Needed: the small pinion of a compound gear in a servo's reduction, 20,000 a year. It takes torque from an acetal wheel and passes it to a slightly smaller nylon one.

All in mm, from the acetal wheel's underside:
- Turns freely on a fixed, hardened 2 mm pin, at 2,260 rpm.
- Acetal wheel: 1.1 thick, bore 2.72. It must not slip at 0.03 N m.
- Driven wheel: 49 teeth, module 0.3, 25°, shift -0.35, at 9.0 centres, lying at 1.4 to 3.1. Ratio 49:11.
- Tooth force at stall: about 18 N.
- A fixed bush ends at -0.05 and another gear begins at 3.4 on the same pin.
- Grease lubrication.

With 11 teeth of module 0.3 around a 2 mm pin, only about 0.33 mm of metal is left under the tooth roots. That is a thin rim for a plastic pinion at 18 N, so this one is brass C360, which also runs well on a hardened pin. It is turned from bar, drilled and reamed to 2.02 mm, and the teeth are hobbed true to that bore.

The teeth have a shift of +0.35, which thickens their roots and matches the wheel's -0.35. They run from 1.1 to 3.35 mm and cover the driven wheel's face with at least 0.25 mm to spare at each end.

Below them a 2.75 mm spigot, 1.1 mm long, is knurled to 2.85 mm over the crests and pressed into the acetal wheel. The program draws it plain, at 2.75 mm. The tooth ends form the shoulder that the wheel is pressed up to. Overall length is 3.35 mm, which leaves 0.05 mm to the gear above.

CAD program (CadQuery, mm):

```python
"""First pinion. The first wheel is pressed on its knurled spigot, up to the teeth."""

import math
import cadquery as cq

FIRST_PINION = dict(module=0.3, teeth=11, pressure_angle=25, shift=0.35, tip_d=4.05, form_d=2.95, backlash=0.03)
FIRST_FACE = 1.1
FIRST_H = 3.35
SPIGOT_D = 2.75
CENTRE_PIN_D = 2
PIN_PLAY = 0.02


def lean(height, angle):
    """A height times the tangent of an angle; here, how much the shift thickens each half of a tooth, in modules."""
    return height * math.tan(math.radians(angle))


def polar(radius, degrees):
    return radius * math.cos(math.radians(degrees)), radius * math.sin(math.radians(degrees))


def gear_outline(workplane, module, teeth, pressure_angle, shift, tip_d, form_d, backlash):
    """Involute teeth, and roots that are one arc from flank to flank. A pinion has a gap on -x."""
    pitch, pitch_r, form_r = 360 / teeth, module * teeth / 2, form_d / 2
    base_r = pitch_r * math.cos(math.radians(pressure_angle))
    thickness = module * (math.pi / 2 + 2 * lean(shift, pressure_angle)) - backlash

    def roll(r):
        return math.sqrt(max((r / base_r) ** 2 - 1, 0))

    def half_angle(r):
        return math.degrees(thickness / (2 * pitch_r) + roll(pitch_r) - math.atan(roll(pitch_r)) - roll(r) + math.atan(roll(r)))

    tip = roll(tip_d / 2)
    flank = [base_r * math.hypot(1, tip * k / 5) for k in range(6)]
    start = 180 + pitch / 2
    outline = workplane.moveTo(*polar(form_r, start - half_angle(form_r)))
    for tooth in range(teeth):
        at = start + pitch * tooth
        rising, falling = ([polar(r, at + side * half_angle(r)) for r in flank] for side in (-1, 1))
        outline = (
            outline.lineTo(*rising[0])
            .spline(rising[1:], includeCurrent=True)
            .lineTo(*falling[-1])
            .spline(falling[-2::-1], includeCurrent=True)
            .lineTo(*polar(form_r, at + half_angle(form_r)))
            .tangentArcPoint(polar(form_r, at + pitch - half_angle(form_r)), relative=False)
        )
    return outline.close()


spigot = cq.Workplane("XY").circle(SPIGOT_D / 2).extrude(FIRST_FACE)
bore = cq.Workplane("XY").circle((CENTRE_PIN_D + PIN_PLAY) / 2).extrude(FIRST_H)

pinion = (
    gear_outline(cq.Workplane("XY").workplane(offset=FIRST_FACE), **FIRST_PINION)
    .extrude(FIRST_H - FIRST_FACE)
    .union(spigot)
    .cut(bore)
)

result = pinion
```
